- Spaces the two side plates of an android's head at the back, and gives the rear skull shell its seat.
- The plates are 3 mm aluminium with 39 mm between their inner faces.
- Two M4 tie rods clamp them together. Take the lower rod's axis as datum; the other lies 80 mm above it.
- The skull shell has two 10 mm posts, 40 mm above the datum and 10 mm each side of the middle. They end 8 mm behind the rods' axes. Tapping screws of 2.9 mm come through them from behind and reach 7 mm further.
- The load is the shell and part of a wig, well under 1 kg, but the head nods and turns all day. Weight in the head counts.
- 50 a year.

One block does both jobs: its 39 mm width sets the plates' distance, and its back face carries the skull. I print it in PA12 by laser sintering. The nylon takes tapping screws directly, and at 50 a year a mould wouldn't pay.

The block is 14 mm deep and 92 mm high, enough to enclose both rods. They pass through 4.5 mm cross holes with at least 3.7 mm of nylon around them. The back face lies 8 mm behind the rods, where the skull's posts end.

Two windows of 28 x 24 mm take out about 18 of the block's 50 cm³. Between them an 18 mm bridge stays solid for the skull screws. Their 2.2 mm pilot holes are 10 mm deep, so a screw that reaches 7 mm never touches bottom. Above and below the windows, the 13 mm bars around the rods carry the clamping force from plate to plate. Side walls of 5.5 mm join these bars to the bridge.

The model, in OpenSCAD:

```openscad
// Rear block. The lower rod's axis, the brief's datum, lies at x = 48, z = 1610; +x is to the back and +z up.

$fn = 96;
eps = 0.01;

SIDES = [-1, 1];
CLEAR_4 = 4.5;  // ISO 273 clearance hole

PLATE_Y = 19.5;
REAR_RODS = [[48, 1610], [48, 1690]];
SKULL_SEAT = [56, 1650];


// Cylinders along y, at spots (x, z).
module cross_boss(d, y0, y1, spots = [[0, 0]]) {
    for (s = spots)
        translate([s[0], y1, s[1]])
            rotate([90, 0, 0])
                cylinder(d = d, h = y1 - y0);
}

// A side view (x, z), extruded along y.
module cross_slab(y0, y1) {
    translate([0, y1, 0])
        rotate([90, 0, 0])
            linear_extrude(y1 - y0)
                children();
}

// A front view (y, z), extruded along x.
module front_slab(x0, x1) {
    translate([x0, 0, 0])
        rotate([90, 0, 90])
            linear_extrude(x1 - x0)
                children();
}

module rectangle(w, h, corner, about = [0, 0]) {
    translate(about)
        offset(r = corner)
            square([w - 2 * corner, h - 2 * corner], center = true);
}

module skull_pilots(depth = 10, pitch = 20) {
    for (k = SIDES)
        translate([SKULL_SEAT[0] - depth, k * pitch / 2, SKULL_SEAT[1]])
            rotate([0, 90, 0])
                cylinder(d = 2.2, h = depth + eps);
}


module spacer() {
    difference() {
        cross_slab(-PLATE_Y, PLATE_Y)
            rectangle(14, 92, 3, [49, 1650]);
        for (z = [1629, 1671])
            front_slab(40, 60)
                rectangle(28, 24, 4, [0, z]);
        cross_boss(CLEAR_4, -30, 30, REAR_RODS);
        skull_pilots();
    }
}

spacer();
```
